- The bolt of a quarter-turn latch that keeps a robot's battery hatch shut.
- Datum: the latch axis, midway between a floor and a deck that are 39 mm apart and 3 mm thick. Each has a slot 24 mm wide and 4.6 mm across for the bolt.
- A 10 mm spindle with flats 8 mm apart enters the bolt by 2 mm. An M4 screw runs through both.
- A spring washer presses on the bolt's front with 15 N. The 150 g battery adds 1.5 N when the nose points down.
- A lug on the hatch must stop the bolt at both ends of its 90° turn. Its two faces lie 5 mm from lines through the axis and begin 11.5 mm out.
- A sprung 3 mm ball, 2.5 to 6 N, sits in the lug midway between the stops. Its tip stands 9.9 mm from the axis at free stroke, and it must hold both positions.
- Yearly need: 5.

Turned upright, the bar has to reach into both sheets. At 44 mm long it enters each by 2.5 mm. Its ends are arcs of 22 mm radius about the axis. Where they cross the sheets' inner faces they sweep a chord of 2 x √(22² - 19.5²) = 20.4 mm, which passes the 24 mm slot throughout the turn. The 4 mm thickness leaves 0.3 mm on each side in the slot.

The flanks are 10 mm apart, so each meets the lug squarely at its stop. A round 21 mm middle clears the lug and carries two V-notches, 90° apart and about 1 mm deep. The ball drops into one when the latch is locked and into the other when it is open.

The key pocket is 2 mm deep with flats 8.2 mm apart, and a 4.3 mm hole passes the screw. The bar is printed solid in PLA, flat, with the pocket up so that it needs no support.

CAD program (OpenSCAD, mm):

```openscad
// Latch bar. The plunger's ball drops into one notch when the bar is locked, and into the other when it is open.

$fn = 192;

GAP = 0.2;  // between printed pieces that are pushed together
LATCH_D = 21;
LATCH_SHAFT_D = 10;
LATCH_FLATS = 8;
BAR_L = 44;
BAR_W = 10;
BAR_T = 4;
BAR_KEY_H = 2;
LATCH_TURN = 90;
PLUNGER_BALL_D = 3;
PLUNGER_STROKE = 0.8;
PLUNGER_R = LATCH_D / 2 + 0.2;
PLUNGER_PRESSED = 0.1;
DETENT_ANGLE = 100;
M4_CLEAR = 4.3;
CHAMFER = 0.5;
eps = 0.01;

half = DETENT_ANGLE / 2;
apex = PLUNGER_R - PLUNGER_STROKE + PLUNGER_PRESSED + PLUNGER_BALL_D / 2 * (1 - 1 / sin(half));

// Disc below z = 0, with its top edge chamfered
module disc(d) {
    rotate_extrude()
        polygon([
            [0, -BAR_T], [d / 2, -BAR_T], [d / 2, -CHAMFER],
            [d / 2 - CHAMFER, 0], [0, 0]
        ]);
}

// Straight strip along y, with its long top edges chamfered
module strip(w, l) {
    rotate([90, 0, 0])
        linear_extrude(l, center = true)
            polygon([
                [-w / 2, -BAR_T], [w / 2, -BAR_T], [w / 2, -CHAMFER],
                [w / 2 - CHAMFER, 0], [-w / 2 + CHAMFER, 0], [-w / 2, -CHAMFER]
            ]);
}

module notch() {
    translate([apex, 0, -BAR_T - eps])
        linear_extrude(BAR_T + 2 * eps)
            polygon([[0, 0], [2, -2 * tan(half)], [2, 2 * tan(half)]]);
}

module key_socket() {
    translate([0, 0, -BAR_KEY_H])
        linear_extrude(BAR_KEY_H + eps)
            intersection() {
                circle(LATCH_SHAFT_D / 2 + 0.1);
                square([LATCH_FLATS + GAP, 2 * LATCH_SHAFT_D], center = true);
            }
}

difference() {
    union() {
        intersection() {
            disc(BAR_L);
            strip(BAR_W, BAR_L + 2);
        }
        disc(LATCH_D);
    }
    for (a = [-LATCH_TURN / 2, LATCH_TURN / 2])
        rotate([0, 0, a]) notch();
    key_socket();
    translate([0, 0, -BAR_T - eps])
        cylinder(d = M4_CLEAR, h = BAR_T + 2 * eps);
}
```
